On top of a bench power supply, a printed membrane seals the panel against splashes and passes the user's finger to four push switches. The panel's bed is the datum, with x from the tank-side edge and y from the centreline: it follows 2.3 mm inside an outline 71 mm long, 79 mm wide for the first 18 mm and 120 mm beyond, with a notch 15 x 13.6 mm in the middle of the tank-side edge. The bed's two corners farthest from the tank have a radius of 5.7 mm, the others 1.2 mm. Buttons of 3.5 mm stand 0.45 mm above the bed at (37.5, 26), (51.25, 26), (49, -11) and (18.5, -23), and travel 0.25 mm at 1.6 N. The display at (44.4, 39.5) has digits 10 mm high, three 3 mm lamps lie at (33, -0.5), (44, 8.25) and (55, 17), and a rocker switch with a 21 x 15 mm flange sits at (45, -37). A clear film of 0.3 mm, 32 x 53 mm with its middle at (45, 23), lies flush in the bed over the display and the lamps, and is open under the time keys. 3,000 panels a year need one each.

The membrane has to flex at four places and stay flat elsewhere. PET film of 0.254 mm does this; it is printed, embossed warm and die-cut, with adhesive on its back except under the keys, where it would stick to the buttons. Its edge lies 2.5 mm inside the panel's outline, so it drops into the bed with 0.2 mm to spare.

Each key is a pillow raised by 0.5 mm with 45 degree sides. Its inside just clears the button, by about 0.05 mm, so the switch isn't held pressed and the finger has almost no lost travel. The two time keys are 13 x 11 mm, because they sit side by side; the other two are 15.5 mm square.

The display window is 24 x 14 mm, and each lamp has a 3 mm hole. These are open and need the clear film behind them to seal. The rocker switch carries mains, and its flange has no gasket: over a film opening of 20 x 13.6 mm it would lap the film by only 0.5 mm at the ends and 0.7 mm at the sides, and splashes could get in. So a soft, clear splash cap for the 21 x 15 mm switch is asked of the panel's designer, with a rim 0.8 mm thick and 25 x 19 mm outside, held under the flange. The model doesn't have this cap yet, and without it the rocker isn't sealed, so the switch must get it before panels are made.

The film's opening for the rocker is 26 x 20 mm, which clears this rim by 0.5 mm all round. The flange then presses the rim straight onto the bed, over 0.8 mm at the ends and 1 mm at the sides of the switch's 19.4 x 13 mm cut-out, and the film's adhesive seals its own edge outside the rim. The panel is 1.95 mm thick under the bed, so with the rim the switch's snaps grip 2.75 mm, and they hold up to 2.9 mm. With the rim on top of the film it would be 3 mm, and they wouldn't catch.

CAD program (build123d, mm):

```python
"""Keypad."""

from build123d import *

EDGE = 1.2
LENGTH, SUPPLY_HALF, STEP, NOSE_HALF, CORNER = 71, 60, 18, 39.5, 8
SUPPLY_PLAN = [(0, NOSE_HALF), (STEP, NOSE_HALF), (STEP, SUPPLY_HALF), (LENGTH, SUPPLY_HALF)]
NOTCH_L = 15
NOTCH_HALF = 6.8
TOP_PLAN = [(NOTCH_L, NOTCH_HALF), (0, NOTCH_HALF), *SUPPLY_PLAN]
KEY_FILM = 0.254
BORDER = 2.5
EMBOSS = 0.5
KEYS = {"time down": (37.5, 26, 13, 11), "time up": (51.25, 26, 13, 11), "voltage": (49, -11, 15.5, 15.5), "start": (18.5, -23, 15.5, 15.5)}
LAMPS = [(33 + 11 * k, -0.5 + 8.75 * k) for k in range(3)]
DISPLAY_AT = (44.4, 39.5)
WINDOW = (24, 14)
ROCKER_AT = (45, -37)
ROCKER_CAP = (25, 19)  # rim of the rocker's splash cap, which lies on the bed


def plan(corners, inset=0, radius=EDGE, outer=None):
    """An outline symmetric about y = 0, from its corners at positive y; outer is the radius of the two at the right, before the inset."""
    with BuildSketch() as outline:
        Polygon(*[(x, -y) for x, y in corners], *corners[::-1], align=None)
        if inset:
            offset(amount=-inset, kind=Kind.INTERSECTION)
        if outer:
            fillet(outline.vertices().group_by(Axis.X)[-1], outer - inset)
        fillet([v for v in outline.vertices() if not outer or v.X < LENGTH - 2 * outer], radius)
    return outline.sketch


def supply_plan(inset=0, corners=SUPPLY_PLAN):
    return plan(corners, inset, outer=CORNER)


def keypad_outline():
    with BuildSketch() as outline:
        add(supply_plan(BORDER, TOP_PLAN))
        with Locations(DISPLAY_AT):
            RectangleRounded(*WINDOW, 1.1, mode=Mode.SUBTRACT)
        with Locations(ROCKER_AT):
            RectangleRounded(ROCKER_CAP[0] + 1, ROCKER_CAP[1] + 1, 1.1, mode=Mode.SUBTRACT)
        with Locations(*LAMPS):
            Circle(1.5, mode=Mode.SUBTRACT)
    return outline.sketch


def key_pillows(z):
    with BuildPart() as pillows:
        with BuildSketch(Plane.XY.offset(z)):
            for x, y, w, h in KEYS.values():
                with Locations((x, y)):
                    RectangleRounded(w, h, 1.5)
        extrude(amount=EMBOSS, taper=45)
    return pillows.part


with BuildPart() as keypad:
    extrude(keypad_outline(), KEY_FILM)
    add(key_pillows(KEY_FILM))
    add(key_pillows(0), mode=Mode.SUBTRACT)

result = keypad.part
```
